- Reopens pocket scissors after each cut, and must be slack while they are folded.
- Datum: the scissors' pivot; x along the fixed arm to the jaw rivet at x 54, y toward the handle's top when open.
- Turns on a 4.97 mm barrel, lying on the fixed arm in the moving arm's layer, 1.5 mm thick. A washer closes the layer at 1.56 mm.
- As the scissors lock open, a fixed handle face at x 3.9, y 8.2 to 9.2, can turn the spring 4.3° against the lever.
- The lever's flank at x 47 stands near y 1 with the jaws open and near y 4 shut.
- A peg on the fixed arm, 2 mm wide and 0.8 mm high, at (3.46, -3.46), drags the spring home; it needs 7° of lost motion.
- The fixed arm's detent hole, 2 mm wide, lies under the spring at (6.95, 1.10).
- Thousands of cuts; sweat.
- 60,000 a year.

Only the lever's layer is free, so the spring is a flat arm blanked from 1.5 mm 301 spring strip, with an eye on the barrel.

A shoulder beside the eye meets the handle's face in the last degrees of opening and rocks the arm against the lever. Before that nothing loads it. The peg works in a 2.6 mm hole, which gives the 7° of lost motion. A second hole, 1.6 mm, lies beside the eye.

Closing the jaws bends the tip by about 3.7 mm, with an estimated 18 N. The neck tapers from about 1.8 to 1.2 mm so that the stress stays even: 18 × 35 ÷ 0.75 ≈ 840 MPa at the root, and about 820 MPa near the thin end. That is 0.44 per cent strain, close to the strip's fatigue limit, so the neck's stretched edge is ground and life needs a test.

CAD program (CadQuery, mm):

```python
"""Scissor spring."""

from math import cos, radians, sin

import cadquery as cq

BORE = 5
ARM_T = 1.5
SCISSORS_SHUT = 182.5
SCISSOR_STOP = 3.9
BUMP_AT = (-6.9, -1.4)
SPRING_ROCK = 4.3  # degrees that the handle's face turns the spring against the lever as the scissors lock open


def rotate(point, angle):
    x, y = point
    c, s = cos(radians(angle)), sin(radians(angle))
    return (x * c - y * s, x * s + y * c)


SPRING_SHOULDER = [rotate((SCISSOR_STOP, y), SPRING_ROCK) for y in (8.8, 6.2)]
SPRING_END = 47.6
SPRING_NECK = [(9, 5.8, 1), (33, 4.7, 6)]
SPRING = [(*SPRING_SHOULDER[1], 0.4), (-6.1, 5.7, 5.6), (-6.1, -6.4, 6), (5.2, -6.4, 6), (10, -2.4, 5), (10, 1.6, 3), (7.4, 4, 0.9),
          *SPRING_NECK, (36, 3.5, 4), (SPRING_END, 3.6, 0.9), (SPRING_END, 5.5, 0.9), (32, 5.9, 60), (10.5, 7.5, 10), (6, 9.1, 6),
          (*SPRING_SHOULDER[0], 0.4)]
SPRING_HOLE_D = 1.6
PEG_D = 2
DRIVE_PEG, ROCK = (4.9, -45), (-5.5, 1.5)  # radius and angle; the degrees of lost motion with which it drags the spring


def polar(radius, angle):
    return rotate((radius, 0), angle)


def outline(corners):
    points = [c[:2] for c in corners]
    sketch = cq.Sketch().polygon([*points, points[0]])
    for x, y, radius in corners:
        sketch = sketch.reset().vertices(cq.selectors.NearestToPointSelector((x, y, 0))).fillet(radius)
    return sketch.reset()


def detent(swing):
    return rotate(BUMP_AT, swing)


def spring_holes():
    radius, angle = DRIVE_PEG
    drive_hole_d = round(PEG_D + radius * radians(ROCK[1] - ROCK[0]), 1)
    return [(polar(radius, angle - sum(ROCK) / 2), drive_hole_d), (detent(360 - SCISSORS_SHUT), SPRING_HOLE_D)]


spring = cq.Workplane("XY").placeSketch(outline(SPRING)).extrude(ARM_T)
for at, diameter in [((0, 0), BORE), *spring_holes()]:
    spring = spring.cut(cq.Workplane("XY").moveTo(*at).circle(diameter / 2).extrude(ARM_T))

result = spring
```
